We need the end piece that holds the printed tail cone on a small underwater vehicle. Measure everything forward from the vehicle's aftmost plane.

- The cone has a round pocket, 35.6 mm across, with its floor at 16.3 mm.
- A rubber ring (9.5 bore, 21 outside, 4 thick) lies on that floor. Your part must squeeze it by 0.7 mm, which takes 200 to 650 N.
- A steel neck, 9 mm across, comes through the ring and ends at 7.5 mm. It has an M6 thread for a cap screw with a 10 mm head, 6 high, over a 12 mm washer, 1.6 thick.
- The washer must stop on the neck, so that tightening doesn't change the squeeze.

It lives in sea water and is undone whenever the cone comes off. 20 a year.

The squeeze must come from lengths, not from the feel of a spanner. The ring's squeezed thickness is 3.3 mm, so the inner face lies at 16.3 − 3.3 = 13 mm, and the cap is 13 long. Its recess is 7.5 deep, level with the neck's end: the washer lands on steel and holds the cap's floor at the same height.

That floor is 5.5 mm thick. The washer overlaps it from the 9.2 mm bore out to 12 mm, 47 mm², so 650 N presses with 14 MPa, which acetal bears. Acetal also doesn't corrode and takes up little water.

All features are round, so it is turned from bar in two set-ups, already in the hull's yellow. The outside is 35 mm, 0.3 clear all round in the pocket. The recess is 18 mm wide for the washer and has a 1 mm chamfer at its mouth. Both outer edges have 1 mm chamfers too.

The part in CadQuery (millimetres):

```python
"""Tail cap."""

import cadquery as cq

TAIL_CAP_D, TAIL_CAP_L = 35, 13
TAIL_RECESS_D, TAIL_RECESS_DEPTH, TAIL_RECESS_CHAMFER = 18, 7.5, 1
SPINE_NECK_D = 9

TAIL_CAP_BORE = SPINE_NECK_D + 0.2

result = (
    cq.Workplane("XY")
    .circle(TAIL_CAP_D / 2)
    .extrude(TAIL_CAP_L)
    .edges("%CIRCLE")
    .chamfer(1)
    .faces(">Z")
    .workplane()
    .hole(TAIL_CAP_BORE)
    .faces("<Z")
    .workplane()
    .hole(TAIL_RECESS_D, TAIL_RECESS_DEPTH)
    .faces("<Z")
    .edges(cq.selectors.RadiusNthSelector(0))
    .chamfer(TAIL_RECESS_CHAMFER)
)
```
